- Use: a screw point between a formed ABS outer cover and a steel tube behind it.
- One end is bonded to the flat inside of the cover. The other stands on the inside of the tube's far wall, 20.1 mm away.
- On its way it passes an 18 mm hole in the tube's near wall. The cover must be able to float 2 mm in every direction there, to take up forming, welding and warmth.
- A 3.5 x 16 mm tapping screw comes from the far side, through 4.7 mm of inner cover and tube wall. Its hole in the tube's far wall is 7.5 mm, so that the screw can float 2 mm with the cover.
- Load: a share of a cover that weighs under 1 kg, and the screw's clamping force.
- Six per robot, so 900 a year.

The bond decides the material: ABS on an ABS cover joins with one adhesive and moves with it in warmth. The 18 mm hole, less 2 mm of float each way, leaves 14 mm for the diameter. That gives about 148 mm² of bonded area.

The length is the full 20.1 mm, so the boss stands on steel and the screw clamps it there without pulling the cover inward. A 2.8 mm bore runs right through, and the screw cuts its own thread over about 11 mm. A 1 mm bevel at the free end helps it find the hole when the cover is offered up. It can't be larger: the 12 mm end face that it leaves covers the screw's 7.5 mm hole by only 0.25 mm when the boss stands 2 mm off centre.

Bosses moulded with the cover aren't possible in a vacuum-formed sheet. For 900 simple round pieces, bar is turned, drilled and parted off, and no tool has to be paid for.

The part in build123d (millimetres):

```python
"""Shell boss."""

from build123d import *

SIDE_X = 230
WALL = 2.9
TUBE_T = 2
UPRIGHT_X = 205
BOSS_D = 14
BOSS_PILOT = 2.8
BOSS_L = SIDE_X - WALL - UPRIGHT_X - TUBE_T


def outline(corners, plane=Plane.XY):
    """A sketch through corners, each rounded by its radius if it has one."""
    with BuildSketch(plane) as sketch:
        Polygon(*[corner[:2] for corner in corners], align=None)
        for corner in corners:
            if corner[2:]:
                fillet(sketch.vertices().sort_by_distance(corner[:2])[0], corner[2])
    return sketch.sketch


def turned(corners):
    """The half section (r, z) of a round piece."""
    return outline(corners, Plane.XZ)


with BuildPart() as boss:
    revolve(turned([(BOSS_PILOT / 2, 0), (BOSS_D / 2 - 1, 0), (BOSS_D / 2, 1), (BOSS_D / 2, BOSS_L), (BOSS_PILOT / 2, BOSS_L)]))

result = boss.part
```
